A small field rover has a rectangular rim frame on which instruments are mounted. This piece is the frame's cross member at one end.

1. Two side rails, 30 x 30 mm, butt against its inner face, centred 175 mm either side of its middle. Each has an M8 thread in its end, on its centreline. Top faces are flush, and nothing may project past the side rails' outer faces.
2. A 30 x 30 mm post stands on its top at the middle, with an M8 thread in its foot. When the rover is lifted, the post pulls up with 405 N.
3. A scanner's carrier fixes to the outer face with two M6 screws 60 mm apart, and a switch box to the top with two M6 screws 18 mm apart. Users shift these and add others with hand tools, without drilling.
4. Outdoors, in rain and mud.
5. Four a year.

Moving instruments without drilling calls for a slot along every face, so I take 30 x 30 slotted profile in 6063-T6. It matches the side rails, and is sawn to 380 mm, flush with their outer faces. Anodising protects it outdoors.

The M8 screws that hold the side rails and the post have their heads inside the slots, where nothing shows and no bracket takes up room. A key must reach them, so a 6.5 mm hole goes right through at each joint: two horizontal ones 175 mm from the middle, and one upright in the middle for the post. An M8 button head takes a 5 mm key, which passes freely.

The lift bends the rail over the 350 mm between the side rails: 405 x 350 / 4 is 35 N m. At the middle hole the section modulus is still about 1,870 mm³, since the hole lies near the neutral axis, and the stress is 19 MPa.

CAD program (CadQuery, mm):

```python
"""End rail. It lies along z, with its middle at the origin and its top facing +x."""

import cadquery as cq

SIDES = (-1, 1)
CORE = {4: 3.3, 6: 5, 8: 6.8}  # tap drills
PROFILE, PROFILE_R, CORNER_HOLE, CORNER_PITCH = 30, 2, 4.2, 23.2
SLOT, SLOT_LIP, SLOT_ROOM, SLOT_SHOULDER, SLOT_DEPTH, SLOT_FLOOR = 8.2, 2, 16.5, 5, 9, 8.5
KEY_HOLE = 6.5
FRAME_W = 380
SIDE_RAIL_X = (FRAME_W - PROFILE) / 2


def slot_outline():
    """One T-slot, open toward +y."""
    face = PROFILE / 2
    right = [(SLOT / 2, face), (SLOT / 2, face - SLOT_LIP), (SLOT_ROOM / 2, face - SLOT_LIP), (SLOT_ROOM / 2, face - SLOT_SHOULDER), (SLOT_FLOOR / 2, face - SLOT_DEPTH)]
    return [(-x, y) for x, y in right] + right[::-1]


rail = (
    cq.Workplane("XY")
    .box(PROFILE, PROFILE, FRAME_W)
    .edges("|Z")
    .fillet(PROFILE_R)
    .faces(">Z")
    .workplane()
    .hole(CORE[8])
    .rarray(CORNER_PITCH, CORNER_PITCH, 2, 2)
    .hole(CORNER_HOLE)
)

slot = cq.Workplane("XY").polyline(slot_outline()).close().extrude(FRAME_W / 2, both=True)
for i in range(4):
    rail = rail.cut(slot.rotate((0, 0, 0), (0, 0, 1), 90 * i))

end_key_holes = (
    cq.Workplane("XZ")
    .pushPoints([(0, s * SIDE_RAIL_X) for s in SIDES])
    .circle(KEY_HOLE / 2)
    .extrude(PROFILE / 2, both=True)
)
middle_key_hole = cq.Workplane("YZ").circle(KEY_HOLE / 2).extrude(PROFILE / 2, both=True)

result = rail.cut(end_key_holes).cut(middle_key_hole)
```
